- Softens the end of a robot arm's forward swing. It rides on the arm and strikes a ledge on the fixed shoulder.
- It covers a steel core, 52 × 32 mm and 25 mm high, with 3 mm corner radii, which is screwed and dowelled to the arm. Measure from the core's centre on the arm's face.
- An M8 socket screw with a 13 mm head goes in through the core's centre from outside, and must stay reachable.
- At the stop the ledge lies 25 mm from the centre, across the core's short side, and leans inward by 2°. It covers x from −61 to 5 and stands 6 to 40 mm off the arm's face.
- Push: the drive's 820 N m at a lever of 146 mm, or 5.6 kN, besides the blow.
- Oil mist and metal dust.
- 1,000 a year, one to an arm.

The blow comes from the side, so the rubber must be thickest there, with steel close behind it. I mould hard rubber straight on to the primed core, which bonds the two and needs no separate fastening.

The block is 62 × 50 mm at the arm and 30 mm high. That puts 8 to 9 mm of rubber between core and ledge, 4 to 5 mm at the ends and 5 mm over the top. The core limits how far the rubber can be squeezed.

The sides have 2° of draft, so the block leaves its mould and also lands flat on the leaning ledge. They meet over about 31 × 20 mm, so 5.6 kN presses with 9 N/mm².

A 16 mm hole in the top lets the screw and its key through. The outer rim is rounded by 2 mm.

CAD program (FreeCAD, mm):

```python
"""Buffer."""

import math

import FreeCAD as App
import Part
from FreeCAD import Vector


def corners(x, y):
    return [(i * x, j * y) for i, j in ((1, 1), (-1, 1), (-1, -1), (1, -1))]


DRAFT = 2
BUFFER = (62, 50, 30)
BUFFER_CORE = (52, 32, 25)


def rounded(x, y, radius, z=0):
    """A rectangle, its corners rounded."""
    arcs = [
        Part.makeCircle(radius, Vector(cx, cy, z), Vector(0, 0, 1), 90 * i, 90 * (i + 1))
        for i, (cx, cy) in enumerate(corners(x / 2 - radius, y / 2 - radius))
    ]
    edges = []
    for arc, following in zip(arcs, arcs[1:] + arcs[:1]):
        edges += [arc, Part.makeLine(arc.Vertexes[-1].Point, following.Vertexes[0].Point)]
    return Part.Wire(edges)


def drafted(x, y, radius, height, draft=DRAFT, edge=0):
    """An outline raised with draft; edge rounds its far rim."""
    inset = height * math.tan(math.radians(draft))
    far = rounded(x - 2 * inset, y - 2 * inset, radius - inset, height)
    boss = Part.makeLoft([rounded(x, y, radius), far], True, True)
    if edge:
        rim = [e for e in boss.Edges if e.CenterOfMass.z > height - 0.01]
        boss = boss.makeFillet(edge, rim)
    return boss


buffer = drafted(BUFFER[0], BUFFER[1], 5, BUFFER[2], edge=2)

core = Part.Face(rounded(BUFFER_CORE[0], BUFFER_CORE[1], 3)).extrude(Vector(0, 0, BUFFER_CORE[2]))

depth = BUFFER[2] - BUFFER_CORE[2]
hole = Part.makeCone(8 - depth * math.tan(math.radians(DRAFT)), 8, depth, Vector(0, 0, BUFFER_CORE[2]))

result = buffer.cut(core).cut(hole)
Part.show(result)
```
